- Purpose: keep a Ø2.85 fibre cord from bending below 30 mm radius where it leaves an ST plug.
- Datum: the rear end of the plug's Ø4.0 stem; plus is toward the cord.
- The stem has a groove, Ø3.0, from −1.8 to −0.8. A retaining clip ends at −2.6.
- The plug's nut reaches back to −2.1 with a bore of 7.5, and slides and turns freely.
- Behind the stem sits a crimped hexagonal sleeve: 3.5 across flats from 0 to 4.4, then 3.25 to 7.5. Only the jacket follows.
- It is slid up the cord and fitted last, by hand and without glue, and must not work loose when tugged.
- Indoors, 0 to 60 °C.
- Quantity: 200,000 a year.

A gentle bend needs a sleeve that is stiff at the plug and soft at its tail. I mould it in TPE over a core pin, 35 long, tapering from 7.1 to 4.1 outside. The 7.1 front clears the nut's 7.5 bore.

Twelve rows of 0.5 slots cut through to the bore, each pair a quarter turn from the last, so it bends in every direction. The rows close up from 2.3 to 1.7 apart, and the bridges left between the slots narrow from 2.8 to 1.8, which softens it steadily. The mould's two halves form the slots.

An inner bead, bored 3.0, snaps 0.5 deep into the stem's groove. Its front is ramped so that it pushes on; its back is square so that a tug doesn't lift it out. Behind it the 3.8 bore grips the 4.0 stem, and a bore of about 3.6 stretches over the sleeve's corners. The tail's 2.95 bore lies close round the jacket.

The model, in CadQuery:

```python
"""ST boot. z = 0 is its front end, at -2.4 from the datum (the stem's rear end), and z runs toward the cord."""

import cadquery as cq

BEAD_D = 3.0
ST_BOOT_L = 35.0
ST_SLOT_W = 0.5
ST_BOOT = [(7.1, 0), (7.1, 6), (4.1, ST_BOOT_L)]
ST_BOOT_BORE = [(3.85, 0), (3.85, 0.6), (BEAD_D, 1.1), (BEAD_D, 1.55), (3.8, 1.55), (3.8, 2.4), (3.6, 2.8), (3.55, 6.8), (3.35, 7.2), (3.3, 10), (3.1, 11),
                (2.95, ST_BOOT_L)]  # a square-backed bead, then a tight grip on the sleeve
ST_BOOT_SLOTS = (9.6, 11.9, 14.2, 16.5, 18.8, 21.1, 23.2, 25.1, 26.9, 28.7, 30.4, 32.1)
SLOT_FLOOR = 0.42  # a slot's floor lies at this share of the boot's radius


def spin(profile):
    """Revolves a profile, closed to the axis at both ends."""
    points = [(0, profile[0][1]), *[(d / 2, z) for d, z in profile], (0, profile[-1][1])]
    return cq.Workplane("XZ").polyline(points).close().revolve(360, (0, 0, 0), (0, 1, 0))


outside = ST_BOOT
bore = ST_BOOT_BORE
slots = ST_BOOT_SLOTS
slot_w = ST_SLOT_W

(d0, z0), (d1, z1) = outside[-2:]
piece = spin(outside).edges(">Z").fillet(0.2).cut(spin(bore))
for k, z in enumerate(slots):
    r = (d0 + (d1 - d0) * (z - z0) / (z1 - z0)) / 2
    slot = (
        cq.Workplane("XY", origin=(0, 0, z))
        .polarArray(SLOT_FLOOR * r, 90 * (k + 1), 360, 2)
        .box(r, 2 * d0, slot_w, centered=(False, True, True))
    )
    piece = piece.cut(slot)

result = piece
```
